Needed: 25,000 arms a year that carry the sprung cover of an outdoor connector. Coordinates x, z are from the hinge axis, cover shut.

- Hinge: plain 3 mm shank between cheeks 17.5 apart.
- Cover: 79 mm disc on the axis x = -40, skirt's lower edge at z 11.4, top at z 28.4 in the middle. It turns on a pin with a 6 mm journal, 2.3 long, under a 9 x 1.3 head.
- Spring: coil 8.3 outside and 9.5 long on the hinge axis. Its 0.9 mm leg runs 7 mm towards +x, centred at z 3.7 and 4.3 to one side of the middle, and pushes up; 37 N mm shut, 90 N mm open.
- Opening stop on the shell: a flat face from (-2.0, -4.5) to (-0.8, -6.7), to be met at 105°.
- Load: 10 N on the cover's far rim, x = -79.5, against the stop.

The arm has to reach round the cover's edge from a low hinge, so bending in its upright governs. At 10 N the moment there is about 850 N mm. A T section takes it: a band 17 mm wide and 2.4 mm thick, with a rib behind it that makes 5.3 mm in all. A plain band 3.2 mm thick would be as strong with the same plastic, but only half as stiff. The walls are not even, as the rib is 4.6 to 8 mm wide: it sets the cooling time and can leave a sink in the band's outer face, so the gate belongs at the rib, with pressure held until it has set. The rib's weakest section, near its foot, sees about 30 MPa, which PA6 carries even when damp.

The heel is a flat set at 45°, 4 mm from the axis, and meets the stop at 105° across almost the full width. Its 190 N is then only about 5 MPa.

A 10 mm pocket takes the coil, and a 1.6 mm slit behind it takes the leg. The end over the cover is round, with a 6.3 mm bore and a recess that hides the pin's head. The mould parts along the rib, with one slide for the pin's bore and one for the spring's pocket.

The part in build123d (millimetres):

```python
"""Cover arm. Its origin is on the hinge axis."""

from math import radians, tan
from build123d import *

DRAFT = 0.5
PLAY = 0.2
EDGE = 0.4
OUTWARD = (Align.MIN, Align.CENTER)
HINGE_X = 40
HINGE_Z = 115.6
HINGE_D = 3
WIRE_D = 0.9
COIL_R = 3.7
COVER_Z = 127
CROWN_H = 17
PIVOT_HEAD = 9
PIVOT_HEAD_H = 1.3
JOURNAL_D = 6
ARM_W, ARM_TOP, ARM_BACK, ARM_BEND, BAND_T, PAD_X = 17, 147.6, 47.7, 7, 2.4, 26.5
RIB_W, RIB_ROOT_W, RIB_X, RIB_Z, RIB_FOOT, KNUCKLE_R, HEEL_ANGLE = 8.5, 3, 42.4, 143.6, 124, 4, 45
SLOT_W, LEG_SLOT, BRIDGE_T = 10, 1.6, 1.5  # for the spring
LEG_TOP = COIL_R + WIRE_D / 2


def outline(points):
    """A polygon that faces its sketch's normal, whichever way the points run."""
    area = sum(a[0] * b[1] - a[1] * b[0] for a, b in zip(points, [*points[1:], points[0]]))
    with BuildSketch() as shape:
        Polygon(*(points if area > 0 else points[::-1]), align=None)
    return shape.sketch


def spring_slot():
    """A pocket for the coil and a slit for its leg; behind the coil the heel runs across the arm."""
    with BuildPart() as slot:
        with BuildSketch(Plane.XY.offset(LEG_TOP)):
            with Locations((LEG_TOP + EDGE, SLOT_W / 2)):
                Rectangle(4 * KNUCKLE_R, SLOT_W, align=Align.MAX)
                Rectangle(2 * KNUCKLE_R, LEG_SLOT, align=(Align.MIN, Align.MAX))
        extrude(amount=-30, taper=-DRAFT)
    return slot.part


back, top, tip = ARM_BACK - HINGE_X, ARM_TOP - HINGE_Z, -HINGE_X - ARM_W / 2
under, pad, web = COVER_Z + CROWN_H + PLAY - HINGE_Z, PAD_X - HINGE_X, RIB_X - HINGE_X
heel = Vector(KNUCKLE_R, 0).rotate(Axis.Z, -HEEL_ANGLE)
bridge, knee = LEG_TOP + BRIDGE_T, (back, heel.Y + (back - heel.X) / tan(radians(HEEL_ANGLE)))
with BuildPart() as arm:
    with BuildSketch(Plane.XZ) as side:
        add(outline([(heel.X, heel.Y), knee, (back, top), (tip + 1.5, top), (tip, under),
                     (pad, under), (pad + 1, top - BAND_T), (back - BAND_T, top - BAND_T), (back - BAND_T, bridge + 2),
                     (back - BAND_T - 2, bridge), (0, bridge), (-heel.X, -heel.Y)]))
        for corner, radius in (((back, top), ARM_BEND), ((back - BAND_T, top - BAND_T), ARM_BEND - BAND_T), ((tip + 1.5, top), 3), (knee, 3)):
            fillet(side.vertices().sort_by_distance(corner)[0], radius)
        Circle(KNUCKLE_R)
    extrude(amount=ARM_W / 2, both=True, taper=DRAFT)
    chamfer(arm.faces().filter_by(Axis.Y).edges(), EDGE)
    with BuildSketch():  # round end over the cover's centre
        with Locations((-HINGE_X, 0)):
            Rectangle(ARM_W, 2 * ARM_W, rotation=180, align=OUTWARD)
            Circle(ARM_W / 2 + 0.1, mode=Mode.SUBTRACT)
    extrude(amount=top + 1, mode=Mode.SUBTRACT)
    with BuildPart():  # rib, widest where it is shallow
        with BuildSketch(Plane.XZ) as rib:
            add(outline([(0, bridge - 1), (back - 1, bridge - 1), (back - 1, top - 5), (back - 5, top - 1), (pad - 1, top - 1), (pad - 1, under + PLAY),
                         (pad + 4, RIB_Z - HINGE_Z), (web, RIB_Z - HINGE_Z), (web, RIB_FOOT - HINGE_Z), (0, bridge - PLAY)]))
            fillet([rib.vertices().sort_by_distance((web, z - HINGE_Z))[0] for z in (RIB_Z, RIB_FOOT)], 2.5)
        extrude(amount=RIB_W, both=True)
        with BuildSketch(Plane.YZ):
            add(outline([(-RIB_ROOT_W / 2, 0), (RIB_ROOT_W / 2, 0), (RIB_W / 2, top), (-RIB_W / 2, top)]))
        extrude(amount=HINGE_X, both=True, mode=Mode.INTERSECT)
    add(spring_slot(), mode=Mode.SUBTRACT)
    with Locations(Plane.XZ):
        Hole((HINGE_D + PLAY) / 2)
    with Locations((-HINGE_X, 0, top)):
        CounterBoreHole(JOURNAL_D / 2 + 0.15, PIVOT_HEAD / 2 + PLAY, PIVOT_HEAD_H + 0.1)

result = arm.part
```
